Only one end of a pump's shaft carries a pulley. The other end turns bare at 1,500 rpm and has to be covered so that nobody can touch it.

Measured outward from the flat face of the bearing cover:
- a round hub, 60 mm across and 8 mm high, with a small fillet at its foot, surrounds the shaft;
- the shaft is 30 mm in diameter and ends at 68 mm;
- a key may stand 3 mm proud of it, between 16 and 62 mm.

Four M8 threads are free, 90° apart on a 105 mm circle. On the same circle, at 45° to them, are four screws with 16 mm washers that must stay accessible.

The cover sees rain, spray, oil and knocks, and is taken off when the pulley changes sides. 1,500 a year.

A closed cup covers the end completely and has no opening for a finger. I mould it in polypropylene, which doesn't rust and stands water and oil. The walls are about 2.5 mm thick and tapered, so that it leaves the mould.

The cup is 76 mm long, which leaves 5.5 mm beyond the shaft's end. Inside, it narrows from 48.5 to about 37 mm and still clears a fitted key by about 1 mm. At the bottom a 66 mm collar drops over the hub, and its mouth is widened to clear the hub's fillet.

Two ears, 21 mm wide, reach two opposite free threads and pass between the other four screws. They are hollow underneath to keep the walls even, but each has a solid 18 mm boss under the whole washer, so the screw doesn't crush a thin skin. A thin gusset ties each ear to the cup.

The model, in FreeCAD:

```python
"""Shaft protector."""

import math

import FreeCAD as App
import Part
from FreeCAD import Vector

LEAD = 1
CLEAR = {6: 6.6, 8: 9, 10: 11}
COVER_PCD = 105
GUARD_L, GUARD_TIP, GUARD_ROOT, GUARD_COLLAR, GUARD_COLLAR_H, GUARD_WALL = 76, 41, 53, 66, 14, 2.5
EAR_W, EAR_T, EAR_X = 21, 8, 63
EAR_BOSS = 18  # solid under the whole washer
TAPER = math.tan(math.radians(1.5))
ORIGIN, Z = Vector(0, 0, 0), Vector(0, 0, 1)


def polygon(*points):
    """A closed wire through the points."""
    return Part.makePolygon([Vector(*p) for p in points + points[:1]])


def revolved(*points):
    """A half section revolved about Z, from (diameter, z) corners."""
    return Part.Face(polygon(*[(d / 2, 0, z) for d, z in points])).revolve(ORIGIN, Z, 360)


def rim(part, d, z):
    """The circular edges of that diameter at that height."""
    return [
        e for e in part.Edges
        if isinstance(e.Curve, Part.Circle) and abs(2 * e.Curve.Radius - d) < 0.2 and abs(e.Curve.Center.z - z) < 0.01
    ]


def rectangle(length, width, z):
    """A rectangular wire centred on Z."""
    x, y = length / 2, width / 2
    return polygon((-x, -y, z), (x, -y, z), (x, y, z), (-x, y, z))


def tapered(length, width, r, height):
    """A block with rounded corners, centred on Z and narrowing upwards."""
    x, y, t = length / 2, width / 2, height * TAPER
    cx, cy = x - r, y - r
    along = Part.Face(polygon((-x, -cy, 0), (x, -cy, 0), (x - t, -cy, height), (t - x, -cy, height)))
    across = Part.Face(polygon((-cx, -y, 0), (-cx, y, 0), (-cx, y - t, height), (-cx, t - y, height)))
    parts = [across.extrude(Vector(2 * cx, 0, 0))]
    corner = Part.makeCone(r, r - t, height, ORIGIN, Z, 90)
    for angle, px, py in ((0, cx, cy), (90, -cx, cy), (180, -cx, -cy), (270, cx, -cy)):
        parts.append(corner.rotated(ORIGIN, Z, angle).translated(Vector(px, py, 0)))
    return along.extrude(Vector(0, 2 * cy, 0)).multiFuse(parts).removeSplitter()


w, h = GUARD_WALL, GUARD_COLLAR_H
body = revolved((0, 0), (GUARD_COLLAR, 0), (GUARD_COLLAR - 1, h), (GUARD_ROOT, h), (GUARD_TIP, GUARD_L), (0, GUARD_L))
body = body.makeFillet(3.5, rim(body, GUARD_TIP, GUARD_L) + rim(body, GUARD_COLLAR - 1, h))
body = body.makeFillet(2, rim(body, GUARD_ROOT, h))

ears = tapered(2 * EAR_X, EAR_W, 2, EAR_T)
gussets = Part.makeLoft(  # a gusset on each ear
    [rectangle(COVER_PCD - 17, 2.4, EAR_T), rectangle(GUARD_ROOT - 4, 1.6, 30)], True
)
bore = revolved(
    (0, 0), (GUARD_COLLAR - 2 * w + 2 * LEAD, 0), (GUARD_COLLAR - 2 * w, LEAD),  # the mouth clears the hub's fillet
    (GUARD_COLLAR - 2 * w - 0.6, h - w - 1), (GUARD_COLLAR - 2 * w - 2.6, h - w),
    (GUARD_ROOT - 2 * w + 0.5, h - w), (GUARD_TIP - 2 * w + 0.7, GUARD_L - w - 1), (GUARD_TIP - 2 * w - 1.3, GUARD_L - w),
    (0, GUARD_L - w),
)
# the ears are cored from below, round their screw bosses
core_h = EAR_T - w
collar = Part.makeCone(GUARD_COLLAR / 2, GUARD_COLLAR / 2 + core_h * TAPER, core_h)
collar = collar.rotated(ORIGIN, Z, 90)  # keeps the seam out of the ears
cores = tapered(2 * (EAR_X - w), EAR_W - 2 * w, 1, core_h).cut(collar)
body = body.multiFuse([ears, gussets]).removeSplitter().cut(bore).cut(cores)

centre = Vector(COVER_PCD / 2, 0, 0)
boss = Part.makeCone(EAR_BOSS / 2, EAR_BOSS / 2 + 0.2, EAR_T - w, centre)
hole = Part.makeCone(CLEAR[8] / 2 + 0.2, CLEAR[8] / 2, EAR_T, centre)
for angle in (0, 180):
    body = body.fuse(boss.rotated(ORIGIN, Z, angle)).removeSplitter()
    body = body.cut(hole.rotated(ORIGIN, Z, angle))

result = body.removeSplitter()
Part.show(result)
```
